- Top plate of an overhead delta picker. It hangs under a flat steel frame on M16 bolts and carries three arm drives and a central wrist drive.
- Datum: centre of the top face. For each of three arms, 120° apart, x points outward and y across.
- Arm bracket, under the plate: x 172 to 408, y −74 to −46. M10 threads at x 186, 262 and 378, and 8 mm pins at x 208 and 397, all at y −60.
- Stop block, under the plate: M10 threads at x 204 and 272, y 0.
- Centre: a pedestal stands on top, with a 96 mm spigot and six holes for M6 on a 114 mm circle, the first 30° from x.
- Each arm, an 85 mm tube centred on y 0, swings up through the plate's level from x 318 outward.
- Peak load at each arm: 480 N m about its axis and 940 N m sideways. Hanging mass: up to 120 kg plus motors.
- It is lifted by crane. 60 a year.

The frame lies flat on this plate, so no screw head may stand proud. That sets the section: 30 mm of aluminium 6061-T6 takes 11 mm counterbores for the 10 mm high M10 heads and keeps 19 mm under them.

The outline is milled from precision-milled plate, which brings its flat faces with it. A notch 92 mm wide, starting at x 313, lets each 85 mm arm tube rise with 3.5 mm to spare on each side.

Six 17.5 mm holes for the frame's bolts stand in pairs on either side of each arm, at (398, −106) and (332, 78), so each bracket hangs between two bolts. Between the arms nothing is mounted, so the edge curves in to about 215 mm from the centre and saves weight. Each of these hollow edges has an M12 thread for a lifting eye, with a countersink 17 mm wide.

Each thread starts in a flat seat about 40 mm wide, milled square to it through the whole thickness, 213 mm from the centre. The edge itself is hollow and stands 7° off square to the thread, so on the bare edge an eye's 30 mm collar would gape by about 3.7 mm on one side, and the crane's sideways pull would bend its shank. On the seat, an eye that is screwed home bears all round its collar. Seat and thread are cut from the side in one set-up, which keeps them square.

The 96 mm centre bore and the 8 mm pin holes locate the drives; the screws only clamp.

CAD program (CadQuery, mm):

```python
"""Head plate."""

import math
import cadquery as cq


def sin(degrees):
    return math.sin(math.radians(degrees))


def cos(degrees):
    return math.cos(math.radians(degrees))


def tan(degrees):
    return math.tan(math.radians(degrees))


def polar(radius, angles, centre=(0, 0)):
    return [(centre[0] + radius * cos(a), centre[1] + radius * sin(a)) for a in angles]


def circle(radius, count, first=0):
    return polar(radius, [first + 360 * k / count for k in range(count)])


PITCH = {3: 0.5, 4: 0.7, 5: 0.8, 6: 1, 8: 1.25, 10: 1.5, 12: 1.75}
TAP_DRILL = {3: 2.5, 4: 3.3, 5: 4.2, 6: 5, 8: 6.8, 10: 8.5, 12: 10.2}
CLEARANCE = {3: 3.4, 4: 4.5, 5: 5.5, 6: 6.6, 8: 9, 10: 11, 12: 13.5, 16: 17.5}
COUNTERBORE = {4: 8, 5: 10, 6: 11, 8: 15, 10: 18, 12: 20}
LEAD = 0.5  # lead-in of seats and spigots
SHOULDER_R = 320
ARM_ANGLES = (0, 120, 240)
PLATE_T, PLATE_R, PLATE_WAIST, WAIST_ANGLE = 30, 430, 215, 53
LOBE_Y, NOTCH_X, NOTCH_HALF, HORN = -137, 313, 46, (360, 104)
CEILING_HOLES = [(398, -106), (332, 78)]  # M16
BRACKET_SCREWS, BRACKET_DOWELS = (186, 262, 378), (208, 397)
PLATE_SINK = 11
EYE_SEAT, EYE_SEAT_W, EYE_MOUTH = 213, 40, 17  # the lifting eyes' flat seats: distance from the centre, width; countersink of their threads
PEDESTAL_PILOT, PEDESTAL_SCREWS = 96, circle(57, 6, 30)
BRACKET_IN = -46
BRACKET_T = 28
BRACKET_MID = BRACKET_IN - BRACKET_T / 2
BRACE_SCREWS = [(-116, 0), (-48, 0)]  # the stop block is screwed to the head plate too, and so braces the bracket sideways


def tapped(size, grip):
    """A blind thread, down from the origin, for a screw that enters by grip."""
    thread = math.ceil(grip + 1.5 * PITCH[size])
    core = thread + math.ceil(1.7 * PITCH[size])
    r, drill_r = size / 2, TAP_DRILL[size] / 2
    return (
        cq.Workplane("XZ")
        .moveTo(0, 0)
        .lineTo(r, 0)
        .lineTo(r, -thread)
        .lineTo(drill_r, -thread)
        .lineTo(drill_r, -core)
        .lineTo(0, -core - drill_r / tan(70))
        .close()
        .revolve(360, (0, 0, 0), (0, 1, 0))
    )


def round_arms(points):
    return [(x * cos(a) - y * sin(a), x * sin(a) + y * cos(a)) for a in ARM_ANGLES for x, y in points]


corners = [(PLATE_R, LOBE_Y), (PLATE_R, -NOTCH_HALF), (NOTCH_X, -NOTCH_HALF), (NOTCH_X, NOTCH_HALF), (HORN[0], NOTCH_HALF), HORN]
spots = round_arms(corners)
plan = cq.Workplane("XY", origin=(0, 0, -PLATE_T)).moveTo(*spots[0])
for k, angle in enumerate(ARM_ANGLES):
    for spot in spots[6 * k + 1:6 * k + 6]:
        plan = plan.lineTo(*spot)
    plan = plan.threePointArc(polar(PLATE_WAIST, [angle + WAIST_ANGLE])[0], spots[(6 * k + 6) % 18])
plate = plan.close().extrude(PLATE_T)

radii = (30, 12, 32, 32, 10, 22) * 3
for radius in (30, 12, 32, 10, 22):
    uprights = plate.edges("|Z")
    edges = [
        uprights.edges(cq.selectors.NearestToPointSelector((x, y, -PLATE_T / 2))).val()
        for (x, y), r in zip(spots, radii)
        if r == radius
    ]
    plate = plate.newObject(edges).fillet(radius)

plate = (
    plate.faces(">Z").workplane(origin=(0, 0, 0))
    .cskHole(PEDESTAL_PILOT, PEDESTAL_PILOT + 2 * LEAD, 90)
)
pedestal_thread = tapped(6, 14)
for x, y in PEDESTAL_SCREWS:
    plate = plate.cut(pedestal_thread.translate((x, y, 0)))

bracket_screws = [(x, BRACKET_MID) for x in BRACKET_SCREWS]
brace_screws = [(SHOULDER_R + x, y) for x, y in BRACE_SCREWS]
plate = (
    plate.faces(">Z").workplane(origin=(0, 0, 0))
    .pushPoints(round_arms(CEILING_HOLES))
    .hole(CLEARANCE[16])
    .faces(">Z").workplane(origin=(0, 0, 0))
    .pushPoints(round_arms(bracket_screws + brace_screws))
    .cboreHole(CLEARANCE[10], COUNTERBORE[10], PLATE_SINK)
    .faces(">Z").workplane(origin=(0, 0, 0))
    .pushPoints(round_arms([(x, BRACKET_MID) for x in BRACKET_DOWELS]))
    .hole(8)
)

# flat seats, square to the threads, for the eyes' collars
eye_seat = cq.Workplane("XY").box(2 * PLATE_T, EYE_SEAT_W, 10, centered=(True, True, False))
eye_thread = tapped(12, 25)  # for lifting eyes
eye_mouth = cq.Workplane(
    obj=cq.Solid.makeCone(EYE_MOUTH / 2, 0, EYE_MOUTH / 2, cq.Vector(0, 0, 0), cq.Vector(0, 0, -1))
)
for a in ARM_ANGLES:
    for tool in (eye_seat, eye_thread, eye_mouth):
        plate = plate.cut(
            tool.rotate((0, 0, 0), (0, 1, 0), 90)
            .translate((EYE_SEAT, 0, -PLATE_T / 2))
            .rotate((0, 0, 0), (0, 0, 1), a + WAIST_ANGLE)
        )

result = plate
```
